- Closes the opening under a sensor's cover round optics that move 12.5 mm up and down from mid travel.
- Datum: optical axis; z = 0 at the lens tube's lower face (50 mm across), x forward. The part is clamped under that face by three M3 screws at radius 21.5, evenly spaced with one toward +x, with a ring light below it.
- A 34 mm objective passes through the middle, and lead plugs up to 10.5 mm across at y = ±30.5.
- Inside, a laser's lead bows out to y = 43.
- Fixed neighbours, at mid travel: back plate at x = -55, down to z = 18; on it a rail 42 mm wide, down to z = 31, and two 4 mm dowels at y = 23, z = 41 and 111, 2.5 mm proud. The cover's lower edge is at z = 17 on the sides and 30 at the nose; inside it is 131 mm wide.
- No load but its own weight. 50 a year.

This is a light, open-topped tub with no load on it, needed 50 times a year, so I print it in PA12 with 2 mm walls and paint it.

The wall height comes from the travel. It rises to z = 44. With the optics 12.5 mm down, the rim is at 31.5, still 1.5 mm above the cover's edge at the nose. With them up, the floor is still below the edge at the sides.

The plan is 124 mm wide with a round nose, which leaves 3.5 mm to the cover at the sides and the nose. 100 mm would be enough for the laser's lead, but would leave 15.5 mm open there. The back wall runs 2 mm off the plate, where it would hit the rail and the lower dowel. A 53 mm wide notch, open above z = 16, lets them pass even at the top of the travel.

With the optics down, the notch's floor is at z = 3.5, and a window 53 mm wide and 14.5 mm high opens below the back plate. A higher floor can't close it: to clear the rail at the top of the travel, it must lie below z = 6 at the bottom. So I ask the back plate's designer to bring the plate 16 mm lower, to z = 2, over a width of 60 mm in the middle. It then overlaps the notch's floor by 1.5 mm and its sides by 3.5 mm each. Until the plate has this, the window stays open.

The floor has a 35 mm hole for the objective, three screw holes and two 13 mm holes for the plugs.

The model, in FreeCAD:

```python
"""Slide shroud. The origin is on the optical axis, 76 mm above the lens tube's lower face: the brief's z = 0 is z = -76 here."""

import math
import FreeCAD as App
import Part
from FreeCAD import Vector

ADAPTER = 56
BRACKET = 12
FRAME = 14
FRAME_BACK = ADAPTER + BRACKET
FRAME_FRONT = FRAME_BACK + FRAME
OPTIC_AXIS, NOSE = 137, 14  # the optical axis, from the arm's end, where adapter, bracket and frame (the back plate) begin to stack up; the round nose's centre ahead of the axis
RAIL = (42, 9.5)
SHROUD_Z = -78
LIGHT_SCREWS = 21.5
LIGHT_PLUG = (0, -30.5)
LASER_PLUG = (0, 30.5)
OBJECTIVE_WAY = 35
CLEARANCE = {2.5: 2.9, 3: 3.4, 4: 4.5, 5: 5.5, 6: 6.6, 8: 9}
Z = Vector(0, 0, 1)


def polar(r, angle, z=0):
    return Vector(r * math.cos(math.radians(angle)), r * math.sin(math.radians(angle)), z)


def circle_of(d, count, z=0, start=0):
    return [polar(d / 2, start + 360 * k / count, z) for k in range(count)]


def block(x0, x1, y0, y1, z0, z1):
    return Part.makeBox(x1 - x0, y1 - y0, z1 - z0, Vector(x0, y0, z0))


def bores(places, into, d, depth):
    return [Part.makeCylinder(d / 2, depth, Vector(*at), into) for at in places]


def nosed(back, half, z):
    """The plan: straight sides and a round nose."""
    sides = Part.makePolygon([Vector(NOSE, half, z), Vector(back, half, z), Vector(back, -half, z), Vector(NOSE, -half, z)])
    nose = Part.Arc(Vector(NOSE, -half, z), Vector(NOSE + half, 0, z), Vector(NOSE, half, z)).toShape()
    return Part.Face(Part.Wire(sides.Edges + [nose]))


def light_holes(z, *size):
    return bores(circle_of(2 * LIGHT_SCREWS, 3, z), Z, *size)


back, half, notch = FRAME_FRONT - OPTIC_AXIS + 2, 62, RAIL[0] / 2 + 5.5  # half the width: 3.5 mm inside the cover
shroud = nosed(back, half, SHROUD_Z).extrude(Vector(0, 0, 46))
shroud = shroud.cut(nosed(back + 2, half - 2, SHROUD_Z + 2).extrude(Vector(0, 0, 46)))
shroud = shroud.cut(block(back - 1, back + 3, -notch, notch, SHROUD_Z + 18, 0))  # passes the rail and its lower dowel
holes = light_holes(SHROUD_Z, CLEARANCE[3], 2) + bores([(0, 0, SHROUD_Z)], Z, OBJECTIVE_WAY, 2) + bores([(*p, SHROUD_Z) for p in (LIGHT_PLUG, LASER_PLUG)], Z, 13, 2)
shroud = shroud.cut(holes)

result = shroud.removeSplitter()
Part.show(result)
```
